This plate closes the underside of a small servo gripper's frame and holds the lower pivots of both jaws. A thousand are needed each year, for dry classrooms, with no money for tooling. Pupils look through it at the gears.

The datum is the driven jaw's pivot, with x to the rear and y towards the other jaw. Three M3 fixings lie at x 0:
- y 0: the driven jaw's pivot screw, with a nut above and a 6 mm washer below.
- y 33.5: the other jaw's pivot screw, through a washer below into a post above.
- y -22: a corner post above, with a screw head below.

At y 33.5 the washer and the post end are 2.0 mm apart. Gears turn 1 mm below the plate. The columns of each jaw pass no nearer than 29 mm to its own pivot. Keep forward of x 17, so that a screwdriver can reach the bracket screws behind. Each pivot can push sideways with 13 N.

Three fixings in a row and a 2.0 mm gap call for a plain strip of 2 mm sheet. Clear acrylic keeps the gears visible, and the laser cuts outline and holes in one pass without tooling.

The strip is 66 x 18 mm with corners of 2 mm radius. Its front corner on the driven jaw's side is 27.2 mm from that jaw's pivot, inside the 29 mm at which the columns pass. The rear edge at x 10 leaves 7 mm to the limit for the screwdriver.

All three holes are 3.2 mm, a clearance for M3. The tightest edge is at the corner post, where 2.9 mm of acrylic remains beyond the hole. If a pivot's clamp slipped, 13 N on a 3 mm screw in 2 mm of sheet would press with 13 / 6 = 2.2 MPa, which does no harm. The underside stays flat, as the gears run only 1 mm below it.

CAD program (build123d, mm):

```python
"""Lower base plate. The origin is midway between the pivots, on the underside; the brief's datum is at y -16.75 here."""

from build123d import *

SHEET = 2                   # every plate: extruded acrylic, 1.8 to 2.2 (ISO 7823-2)
M3_HOLE = 3.2
CENTRES = 33.5              # between the two pivots
PIVOT_Y = CENTRES / 2
BASE_FRONT, BASE_LENGTH, BASE_RADIUS = -8, 66, 2
BASE_END = PIVOT_Y + 6
LOWER_WIDTH = 18
CORNER_Y = -PIVOT_Y - 22
BASE_Y = BASE_END - BASE_LENGTH / 2

with BuildPart() as plate:
    with BuildSketch():
        with Locations((BASE_FRONT + LOWER_WIDTH / 2, BASE_Y)):
            RectangleRounded(LOWER_WIDTH, BASE_LENGTH, BASE_RADIUS)
    extrude(amount=SHEET)
    with Locations((0, CORNER_Y), (0, PIVOT_Y)):
        Hole(M3_HOLE / 2)
    with Locations((0, -PIVOT_Y)):                      # the driven jaw's lower pivot, under the servo
        Hole(M3_HOLE / 2)

result = plate.part
```
